A glazier sets the cups of a lifting frame by sliding cross bars along a beam, by hand and without tools. This part is the slider on the beam. There are two per machine, 300 a year.

From the beam's centre: the beam is a zinc-plated square tube, 50.8 mm wide, with 6.35 mm corner radii. Its rear face has 7.2 mm holes every 80 mm. A hand knob with an M10 stud and a 7 mm nose locks into them. The knob's threaded steel boss, 22.2 mm in diameter, sits on the slider's rear. In front, a 44.45 mm square steel holder for the cross bar sits crosswise.

Each slider carries 1,715 N along the beam, acting 211 mm ahead of its centre. It gets wet and gritty.

The slider must run freely on a square beam and not turn on it, so it is a short length of square tube. It is sawn from 57.15 mm S355 tube with a 2.8 mm wall. The inside is 51.55 mm, which leaves 0.75 mm in all for zinc and grit. The tube must be ordered with its inner weld bead removed, because a bead can stand higher than this gap. The tolerances of both tubes also come out of the gap, so each batch is tried on a beam before it is sawn. The knob takes up this play by drawing the sleeve against the beam.

The length is 64 mm. If the pane gives no help, the load tilts the sleeve with 1,715 × 0.211 = 362 N m, or about 5.7 kN at each end. A shorter sleeve would raise that force. The holder for the cross bar also fits within this length.

One 11 mm hole in the middle of the rear face clears the M10 stud. The thread is in the welded boss, because a 2.8 mm wall holds less than two turns. The knob's nose takes the load along the beam at 45 MPa in shear. Zinc plating follows the welding.

The model, in CadQuery:

```python
"""Beam sleeve."""

import cadquery as cq

SLEEVE_WALL = 2.8
CLEAR = {3: 3.4, 4: 4.5, 5: 5.5, 6: 6.6, 8: 9, 10: 11, 12: 13.5}
BEAM_SLEEVE = 57.15
SLEEVE = 64


def box_section(wide, high, wall, r, length):
    outer = cq.Workplane("XY").box(wide, high, length).edges("|Z").fillet(r)
    inner = (
        cq.Workplane("XY")
        .box(wide - 2 * wall, high - 2 * wall, length)
        .edges("|Z")
        .fillet(r - wall)
    )
    return outer.cut(inner)


size = BEAM_SLEEVE

part = box_section(size, size, SLEEVE_WALL, 5.5, SLEEVE)
hole = (
    cq.Workplane("YZ", origin=(size / 2, 0, 0))
    .circle(CLEAR[10] / 2)
    .extrude(-SLEEVE_WALL)
)

result = part.cut(hole)
```
